A lineworker turns an oil switch on a transformer's front with an insulated stick. This part shows whether the switch is open or closed, and carries the handle's end stops.

- Datum: the switch's axis on the tank wall, seen from the front.
- The switch's M36 threaded boss has two flats 32 mm apart and stands 17 mm out of the wall. A lock nut 10 mm thick and 58 mm across its corners goes on it, over this part.
- The handle's arm is 18 mm wide. It points up when closed and left when open, 90° apart.
- A pointer opposite the arm ends 45 mm from the axis.
- Two stop pins, 10 mm in diameter, are centred 45 mm from the axis and meet the arm's edges 42.8 mm along it.
- Turning effort is about 20 N m, an estimate still to be tested.
- It must not turn with the handle.
- Unheated cabinet, read by torchlight; 200 a year.

The boss already has flats, so the dial uses them: a hole of 36.2 mm with flats 32.2 mm apart keys it, and the switch's own lock nut holds it. No extra hole in the tank is needed.

Nut and boss leave 17 − 10 = 7 mm, and the dial takes 6 mm. That gives the stop pins a deep seat; each is welded in from behind. At 20 N m a pin takes 20 / 0.0428 = 467 N.

The pins' axes must stand 9 + 5 = 14 mm off the arm's middle line, which is 18.1° at 45 mm radius. Their 10.2 mm holes therefore lie 126.3° apart for a 90° throw, and stay clear of the nut.

The disc is 120 mm across. Two ticks, at the bottom for closed and at the right for open, begin 2 mm beyond the pointer's tip. The laser cuts the disc and engraves ticks and words 0.3 mm deep, with no cleaning pass, so that their floors stay dark. Stainless steel needs no paint.

Two ticks alone would be alike, and a lineworker could take a closed switch for an open one. So CLOSED stands to the left of the pointer's lower place and OPEN above its right-hand one, in capitals 8 mm high with 1 mm strokes. From 2.4 m, a stick's length, the capitals fill 11 minutes of arc, over twice the 5 that a sound eye needs in good light, which leaves a margin for torchlight. The ticks are 1 mm wide, or 1.4 minutes; at 0.3 mm they would fill 0.4, less than the 1 minute that an eye resolves. Both words lie between nut and rim, at least 2.7 mm clear of each.

The model, in OpenSCAD:

```openscad
// Switch dial. Keyed on the switch's boss: two pins stop the handle, and its pointer shows a tick and a word for closed or open.

$fn = 192;

SLIP = 0.2;  // play of a cut hole or slot on what it keys
SWITCH_BOSS = 36;
SWITCH_ARM_W = 18;
SWITCH_THROW = 90;
SWITCH_DIAL_D = 120;
SWITCH_TICK_R = 52;
SWITCH_PIN_R = 45;
DIAL_T = 6;
TICK_L = 10;
TICK_W = 1;  // and the letters' strokes
TICK_DEPTH = 0.3;
GLAND_FLATS = 32;
STOP_PIN_D = 10;
SWITCH_PIN_ANGLES = [for (s = [-1, 1]) 90 + SWITCH_THROW / 2 + s * (SWITCH_THROW / 2 + asin((SWITCH_ARM_W + STOP_PIN_D) / 2 / SWITCH_PIN_R))];
SWITCH_TICK_ANGLES = [270, 270 + SWITCH_THROW];  // closed and open
LETTER_PITCH = 6.5;
// middle lines of the letters' strokes, 4 x 7: the capitals are 8 high
C = [[4, 1], [3, 0], [1, 0], [0, 1], [0, 6], [1, 7], [3, 7], [4, 6]];
D = [[0, 0], [2.5, 0], [4, 1.5], [4, 5.5], [2.5, 7], [0, 7], [0, 0]];
E = [[4, 0], [0, 0], [0, 3.5], [3, 3.5], [0, 3.5], [0, 7], [4, 7]];
L = [[0, 7], [0, 0], [4, 0]];
N = [[0, 0], [0, 7], [4, 0], [4, 7]];
O = [[1, 0], [3, 0], [4, 1], [4, 6], [3, 7], [1, 7], [0, 6], [0, 1], [1, 0]];
P = [[0, 0], [0, 7], [3, 7], [4, 6], [4, 4.5], [3, 3.5], [0, 3.5]];
S = [[0, 1], [1, 0], [3, 0], [4, 1], [4, 2.5], [3, 3.5], [1, 3.5], [0, 4.5], [0, 6], [1, 7], [3, 7], [4, 6]];
WORDS = [[[-42, -39], [C, L, O, S, E, D]], [[31.5, 6], [O, P, E, N]]];  // each from its lower left corner, between nut and rim
eps = 0.01;

module double_d(d, flats) {
    intersection() {
        circle(d = d);
        square([flats, d + 1], center = true);
    }
}

module word(letters) {
    for (k = [0 : len(letters) - 1])
        for (i = [1 : len(letters[k]) - 1])
            hull()
                for (p = [letters[k][i - 1], letters[k][i]])
                    translate(p + [k * LETTER_PITCH, 0]) circle(d = TICK_W, $fn = 16);
}

difference() {
    linear_extrude(DIAL_T)
        difference() {
            circle(d = SWITCH_DIAL_D);
            double_d(SWITCH_BOSS + SLIP, GLAND_FLATS + SLIP);
            for (a = SWITCH_PIN_ANGLES)
                rotate(a) translate([SWITCH_PIN_R, 0]) circle(d = STOP_PIN_D + SLIP);
        }
    for (a = SWITCH_TICK_ANGLES)
        rotate(a)
            translate([SWITCH_TICK_R - TICK_L / 2, -TICK_W / 2, DIAL_T - TICK_DEPTH])
                cube([TICK_L, TICK_W, TICK_DEPTH + eps]);
    translate([0, 0, DIAL_T - TICK_DEPTH])
        linear_extrude(TICK_DEPTH + eps)
            for (w = WORDS)
                translate(w[0]) word(w[1]);
}
```
